This panel surrounds a robot vacuum's laser turret and its key. Take the turret's centre as datum, X forward, heights from the roof it lies on.

- Turret: a rounded square of half-width 39.8 that passes up through the panel. For any half-width h here, the sides bow to radius h + 60 and the corners have h - 17.5.
- Lid around it: an opening of half-width 42.65, drawn out 62.5 forwards. The lid is 2.2 thick, and bevelled down to 1.3 at the opening.
- Key: 44 across by 19, round-ended, centred at X 74. It moves down 0.3 and must never rub. Its top stands at 1.9.
- The roof has a pocket 10 wide and 0.8 deep at X 95.

It is wiped, scratched and pressed beside the key. It must be glossy without paint.

Between turret and lid only a ring some 2.4 mm wide is left, and it must survive handling before it is stuck down. That rules out a brittle plastic. Polycarbonate is tough, and takes its gloss from a polished mould. Its weak spot is scratching: a standard grade is soft, and dust under a cloth soon dulls it. So the panel needs a scratch-resistant copolymer grade, which does without paint too.

The panel is a flat plate 1.7 mm thick, with its back free for adhesive tape. A 0.4 mm chamfer brings its edge down to 1.3 mm, level with the foot of the lid's bevel. The outside leaves 0.15 mm to the lid. The turret's opening has a half-width of 40.1, and the key gets 0.3 mm all round, so that it moves freely.

The sprue enters from below at X 95, where the roof's pocket takes its scar. No gate mark shows.

The part in build123d (millimetres):

```python
"""Control panel. X and Y start at the turret's centre, but Z starts at the floor, so the roof lies at 74.8.
TURRET_X and KEY_X are measured from the robot's centre."""

import math
from build123d import *

DRAFT = 1
ROOF = 74.8
TURRET_X = 32
TURRET_HALF = 40
PANEL_HALF, PANEL_STRETCH, PANEL_TOP = 42.5, 62.5, 76.5
KEY_X = 106
KEY_LONG = 44
KEY_WIDE = 19


def slot(a, b, d):
    with BuildSketch() as sketch:
        SlotCenterPoint(((a[0] + b[0]) / 2, (a[1] + b[1]) / 2), b, d)
    return sketch.sketch


def squircle(half, stretch=0):
    """The turret's rounded square: bowed sides and round corners; stretch draws it out along X."""
    bow, corner, reach = half + 60, half - 17.5, 60
    c = (math.sqrt(2 * (bow - corner) ** 2 - reach ** 2) - reach) / 2
    a, b = c + corner * (c + reach) / (bow - corner), c + corner * c / (bow - corner)
    with BuildSketch() as sketch:
        with BuildLine():
            for x, way in ((stretch, 1), (0, -1)):
                RadiusArc((x + way * half, 0), (x + way * a, b), -way * bow)
                RadiusArc((x + way * a, b), (x + way * b, a), -way * corner)
                RadiusArc((x + way * b, a), (x, half), -way * bow)
            if stretch:
                Line((0, half), (stretch, half))
            mirror(about=Plane.XZ)
        make_face()
    return sketch.sketch


def pad(sketch, a, b, draft=DRAFT, plane=Plane.XY, mode=Mode.ADD):
    """Extrudes a sketch from level a to level b of the plane; it narrows towards b by the draft."""
    solids = extrude(sketch.faces(), abs(b - a), taper=draft, mode=Mode.PRIVATE).solids()
    solids = [solid if (solid.center().Z > 0) == (b > a) else solid.mirror(Plane.XY) for solid in solids]
    add([plane.offset(a).location * solid for solid in solids], mode=mode)


def cut(sketch, a, b, draft=DRAFT, plane=Plane.XY):
    pad(sketch, a, b, draft, plane, Mode.SUBTRACT)


with BuildPart() as panel:
    pad(squircle(PANEL_HALF, PANEL_STRETCH), ROOF, PANEL_TOP, 0)
    chamfer(panel.edges().group_by(Axis.Z)[-1], 0.4)
    cut(squircle(TURRET_HALF + 0.1), ROOF, PANEL_TOP, 0)
    x = KEY_X - TURRET_X
    cut(slot((x, (KEY_WIDE - KEY_LONG) / 2), (x, (KEY_LONG - KEY_WIDE) / 2), KEY_WIDE + 0.6), ROOF, PANEL_TOP, 0)

result = panel.part
```
